Moving part of a relief valve on a pressure cooker's lid.
- Datum: the rim of the valve's 6 mm steam bore; heights run upwards.
- The stem closes that rim and must rise 2.5 mm, no more, to let steam out.
- Round it: a chamber 10.2 mm wide. Steam leaves it through two 4.5 mm holes in its wall, centred 2.5 mm above the rim.
- Spring: 9 mm outside, 7.8 mm inside, pressing the stem down with 2.25 N at a length of 19 mm. Its upper end bears on a roof at 23.5 mm.
- The roof is 3.5 mm thick and has a 6.3 mm hole.
- On top, a ball for the cook to pull: its flat foot is at 28 mm, and its M5 × 0.8 thread is 12.5 mm deep. It is unscrewed by hand for washing.
- Steam at up to about 120 °C, salt and starch.
- Quantity: 20,000 a year.

The stem is one cold-headed piece of stainless 304 that closes, guides the spring, stops the lift and carries the ball. Above the cone each diameter is smaller than the one below it, so it can be formed from 7.5 mm wire: the guide and the thread's blank are extruded, and the collar and cone are upset. The extrusions take 36% and then 44% off the section, too much for a plain two-blow header, so it needs a former with several dies. The thread is rolled.

At the foot a 90 degree cone, from 4 to 9 mm, centres itself on the bore. Lifted by 2.5 mm, it opens about 28 mm² round the rim, as much as the bore itself.

The roof is at 23.5 mm and the spring 19 mm long, so the collar under the spring is at 4.5 mm. From there a 7.5 mm column runs up inside the spring, with 0.15 mm a side, and keeps it straight. The column ends at 21 mm, so it meets the roof after exactly 2.5 mm.

A 6 mm guide passes through the roof with 0.3 mm of play. Its shoulder at 28 mm seats the ball, and 11 mm of M5 stem above it stays short of the thread's end.

The part in CadQuery (millimetres):

```python
"""Valve stem."""

import cadquery as cq

VALVE_H = 29.5
VALVE_BORE = 6
VALVE_SEAT = 2.5
ROOF_T = 3.5
CONE_D, CONE_TIP_D, CONE_TOP, STEM_STOP_D, STEM_D, STEM_LIFT = 9, 4, 4.5, 7.5, 6, 2.5
STEM_THREAD_D = 5
STEM_PITCH = 0.8
STEM_TIP_L = 11
BALL_GAP = 1


def blank_d(d, pitch):
    """Diameter on which a thread is rolled."""
    return round(d - 0.65 * pitch, 2)


ROOF_Z = VALVE_H - ROOF_T
STEM_SHOULDER = VALVE_H + BALL_GAP - VALVE_SEAT


def stem_outline(tip):
    """From the seat: a 90 degree cone, the spring's collar, the lift stop, the guide, and the ball's thread."""
    low, wide, stop = (CONE_TIP_D - VALVE_BORE) / 2, (CONE_D - VALVE_BORE) / 2, ROOF_Z - VALVE_SEAT - STEM_LIFT
    neck, top = blank_d(STEM_THREAD_D, STEM_PITCH) / 2, STEM_SHOULDER + STEM_TIP_L
    return [(0, low), (CONE_TIP_D / 2, low), (CONE_D / 2, wide), (CONE_D / 2, CONE_TOP), (STEM_STOP_D / 2, CONE_TOP), (STEM_STOP_D / 2, stop), (STEM_D / 2, stop),
            (STEM_D / 2, STEM_SHOULDER), (neck, STEM_SHOULDER), (neck, STEM_SHOULDER + 1), (tip / 2, STEM_SHOULDER + 1), (tip / 2, top - 0.5 + (STEM_THREAD_D - tip) / 2),
            (STEM_THREAD_D / 2 - 0.5, top), (0, top)]


stem = cq.Workplane("XZ").polyline(stem_outline(STEM_THREAD_D)).close().revolve(360, (0, 0, 0), (0, 1, 0))

result = stem
```
